In a robot's elbow gearbox, this wheel takes the twist motor's drive from a 34-tooth pinion of module 2, 95 mm away, and passes 15 N m, 37 at peak, to a 17 mm shaft at up to 2,080 rpm in fluid grease. Measured outward from the inner ring of the shaft's 17 x 35 bearing, the shaft has a plain journal, 17.004 to 17.012 mm across, to 16.5 mm, a 19-tooth spline of module 0.8 from 26 to 38.5 and an M5 thread in its end; another wheel with a 32 mm bore surrounds it from 14 to 28, and the pinion's teeth lie from 31 to 47. The maker cannot grind gear flanks and needs 400 a year.

A centre distance of 95 mm at module 2 leaves 95 − 34 = 61 teeth. They are 14 mm wide, inside the pinion's 16. The peak tooth force is 37 / 0.061 = 610 N, or about 52 MPa at the root, so tempered 42CrMo4 is strong enough. I hob the teeth last, on the ground bore, because hardening afterwards would distort flanks that we cannot correct.

The hub is 28 mm across and passes through the other wheel's bore with 2 mm all round. Its end narrows to 22 mm, so that it presses on the bearing's inner ring alone.

The spline carries the torque. A plain bore, pressed on over about 16 mm, keeps the wheel true. A recess 24 mm across takes the end screw's washer, which draws the hub against the bearing.

The model, in FreeCAD:

```python
"""Twist gear. z runs from the wheel's outer face toward the shaft's bearing, which the hub's end meets at z = 46."""

import math
import FreeCAD as App
import Part
from FreeCAD import Vector


def polar(r, angle, z=0):
    return Vector(r * math.cos(math.radians(angle)), r * math.sin(math.radians(angle)), z)


def spline_teeth(journal):
    return math.ceil(journal / SPLINE_MODULE) - 3


def spline_r(journal, modules):
    """The radius so many modules above a spline's pitch circle."""
    return round(SPLINE_MODULE * (spline_teeth(journal) / 2 + modules), 2)


SPLINE_MODULE = 0.8
TIP = 1
HUB_BORE = -0.5
FIT = 0.006  # off the plain bore's radius: 16.988 mm across, to H6, it grips the journal by 0.005 to 0.024 mm
BACKLASH = 0.1

# A spur gear: teeth from z to z on a turned blank (r, z)
module = 2
teeth = 61
span = (0, 14)
blank = [(12, 0), (63, 0), (63, 14), (14, 14), (14, 43), (11, 43), (11, 46), (9, 46), (8.5 - FIT, 45.5), (8.5 - FIT, 27),
         (spline_r(17, HUB_BORE), 27), (spline_r(17, HUB_BORE), 7), (12, 7)]

# An involute spline from z to z, for a shaft whose tips pass through a bearing of this journal
journal = 17
low, high = 7, 27


def turned(profile):
    """Revolves (r, z) corners about the z axis."""
    points = [Vector(r, 0, z) for r, z in profile]
    face = Part.Face(Part.makePolygon(points + points[:1]))
    return face.revolve(Vector(0, 0, 0), Vector(0, 0, 1), 360)


def half_tooth(module, teeth, r, backlash):
    """Half the angle that a 20 degree involute tooth spans at radius r."""
    base = module * teeth / 2 * math.cos(math.radians(20))
    roll = math.acos(min(base / r, 1))
    return math.degrees((math.pi / 2 - backlash / module) / teeth + math.tan(math.radians(20)) - math.radians(20) - math.tan(roll) + roll)


def teeth_outline(module, teeth, z, backlash=BACKLASH):
    pitch = module * teeth / 2
    root, tip = pitch - 1.25 * module, pitch + module
    flank = [(r, half_tooth(module, teeth, r, backlash)) for r in (root, (root + tip) / 2, tip)]
    edges = []
    for k in range(teeth):
        middle, following = 360 * k / teeth, 360 * (k + 1) / teeth
        rising = [polar(r, middle - half, z) for r, half in flank]
        falling = [polar(r, middle + half, z) for r, half in reversed(flank)]
        bottom = polar(root, (middle + following) / 2, z)
        edges.append(Part.Arc(*rising).toShape())
        edges.append(Part.Arc(rising[-1], polar(tip, middle, z), falling[0]).toShape())
        edges.append(Part.Arc(*falling).toShape())
        edges.append(Part.Arc(falling[-1], bottom, polar(root, following - flank[0][1], z)).toShape())
    return Part.Wire(edges)


def broach_outline(journal, z):
    teeth = spline_teeth(journal)
    flank = [(r, half_tooth(SPLINE_MODULE, teeth, r, 0)) for r in (spline_r(journal, height) for height in (HUB_BORE - 0.1, 0.2, TIP + 0.1))]
    points = [polar(r, 360 * k / teeth + side * half, z) for k in range(teeth) for side in (-1, 1) for r, half in flank[::-side]]
    return Part.makePolygon(points + points[:1])


tip = module * (teeth / 2 + 1)
width = span[1] - span[0]
wheel = turned([(r + (r == tip), z) for r, z in blank])

toothed = Part.Face(teeth_outline(module, teeth, span[0])).extrude(Vector(0, 0, width))
gaps = Part.makeCylinder(tip + 2, width, Vector(0, 0, span[0])).cut(toothed)
wheel = wheel.cut(gaps)

hub_spline = Part.Face(broach_outline(journal, low)).extrude(Vector(0, 0, high - low))
wheel = wheel.cut(hub_spline)

result = wheel
Part.show(result)
```
